- Last gear and output spindle of a side-brush gearbox: 120 rpm, 0.018 N m, peaks of 0.06 N m
- Datum: outer face of the gearbox floor on the spindle's axis, z into the box, mm
- Driving pinion: 12 teeth, module 0.5, 20°, profile shift +0.3, centre distance 15.5, z 3 to 7.5; ratio 50:12
- The gear above the pinion starts at z 7.5 and comes within 5.7 of the axis
- Lower bearing: nylon, bore 6.1, z −2 to 2.8
- Upper bearing: nylon, from z 7.2 up to 16.5, bore 4.18 at its mouth and narrowing evenly to 4 at the top
- Brush hub: top face at z −3, hexagon socket 5.1 across flats and 3 deep, held by a 2.2 mm screw from below
- Felt washer against dust: on the spindle between hub and lower bearing, bore 6, 13 across, z −3 to −2
- Hair and dust outside, no oil
- 100,000 a year

Gear, spindle and hub drive are moulded as one piece, so no joint has to carry the brush's torque. Acetal suits both the teeth and dry running in nylon.

The wheel has 50 teeth with a shift of −0.3, which cancels the pinion's and keeps the 15.5 mm centres. It is 4 mm wide, from z 3 to 7, with 0.2 mm of end play on each side. At 0.06 N m the tooth force is 0.06 / 0.0125 = 4.8 N, and the root stress 4.8 / (4 × 0.5 × 0.3) = 8 MPa, which is low for acetal.

A ring recess leaves a 2 mm web, so the gear has less thick plastic to sink. The spindle is 5.85 mm at its lower end and the upper journal 3.9 mm at its tip, both with slight draft.

A hexagon 5 mm across flats takes the torque into the hub. The screw, in a 1.7 mm pilot hole, only keeps the hub on.

The part in CadQuery (millimetres):

```python
"""Brush gear."""

import math
import cadquery as cq

WALL = 2
LEAST_DRAFT = 0.55
PILOT_S = 1.7
MODULE = 0.5
BRUSH_Z = 50
SHIFT = 0.3
BACKLASH = 0.1
BRUSH_W = 4
HUB_TOP = 13
FELT_T = 1
BRUSH_FIRST = 3
BRUSH_SEAT = HUB_TOP + FELT_T + WALL
SPINDLE_D = 6
HEX_AF = 5
HEX_L = 3
JOURNAL_D = 4


def lean(length):
    return abs(length) * math.tan(math.radians(LEAST_DRAFT))


def polar(r, angle):
    return r * math.cos(math.radians(angle)), r * math.sin(math.radians(angle))


def post(root, tip, d):
    """A boss or a cored hole along z: d at its tip, wider by the draft at its root."""
    return cq.Workplane(obj=cq.Solid.makeCone(
        d / 2 + lean(tip - root), d / 2, abs(tip - root),
        cq.Vector(0, 0, root), cq.Vector(0, 0, math.copysign(1, tip - root))))


def pilot(mouth, floor, d):
    """A cored hole for a self-tapping screw: d where the thread grips."""
    return post(mouth + math.copysign(1, mouth - floor), floor, d - 2 * lean(abs(mouth - floor) - 2.5))


def turned(profile):
    """The solid of revolution about z of an outline of (radius, z)."""
    return cq.Workplane("XZ").polyline(profile).close().revolve(360, (0, 0), (0, 1))


def gear(teeth, shift, z0, z1, module=MODULE):
    """An involute spur gear of 20 degrees with round roots and a tooth on +x."""
    pressure, pitch = math.radians(20), module * teeth / 2
    base, tip, root = pitch * math.cos(pressure), pitch + module * (0.9 + shift), pitch - module * (1.25 - shift)
    thick = module * (math.pi / 2 + 2 * shift * math.tan(pressure)) - BACKLASH / 2
    start = max(root + 0.3 * module, base - 0.1)
    mid = (start + tip) / 2

    def involute(a):
        return math.tan(a) - a

    def half(r):
        return math.degrees(thick / (2 * pitch) + involute(pressure) - involute(math.acos(min(base / r, 1))))

    def at(r, way, k):
        return polar(r, 360 * k / teeth + way * half(r))

    outline = cq.Workplane("XY", origin=(0, 0, z0)).moveTo(*at(start, -1, 0))
    for k in range(teeth):
        outline = (
            outline
            .threePointArc(at(mid, -1, k), at(tip, -1, k))
            .lineTo(*at(tip, 1, k))
            .threePointArc(at(mid, 1, k), at(start, 1, k))
            .threePointArc(at(root, 0, k + 0.5), at(start, -1, k + 1))
        )
    return outline.close().extrude(z1 - z0)


def web_recess(r0, r1, face, floor):
    return turned([(r0, face), (r1, face), (r1 - 0.2, floor), (r0 + 0.2, floor)])


shoulder_z = HUB_TOP - BRUSH_SEAT
hexagon = (
    cq.Workplane("XY", origin=(0, 0, shoulder_z))
    .polygon(6, HEX_AF / math.cos(math.radians(30)))
    .extrude(-HEX_L)
)
wheel = (
    gear(BRUSH_Z, -SHIFT, BRUSH_FIRST, BRUSH_FIRST + BRUSH_W)
    .cut(web_recess(3.6, 10.2, BRUSH_FIRST + BRUSH_W, BRUSH_FIRST + 2))
    .union(post(BRUSH_FIRST + 1, shoulder_z, SPINDLE_D - 0.15))
    .union(post(BRUSH_FIRST + 1, BRUSH_FIRST + BRUSH_W + 5, JOURNAL_D - 0.1))
    .union(hexagon)
    .cut(pilot(shoulder_z - HEX_L, BRUSH_FIRST + 3, PILOT_S))
)

result = wheel
```
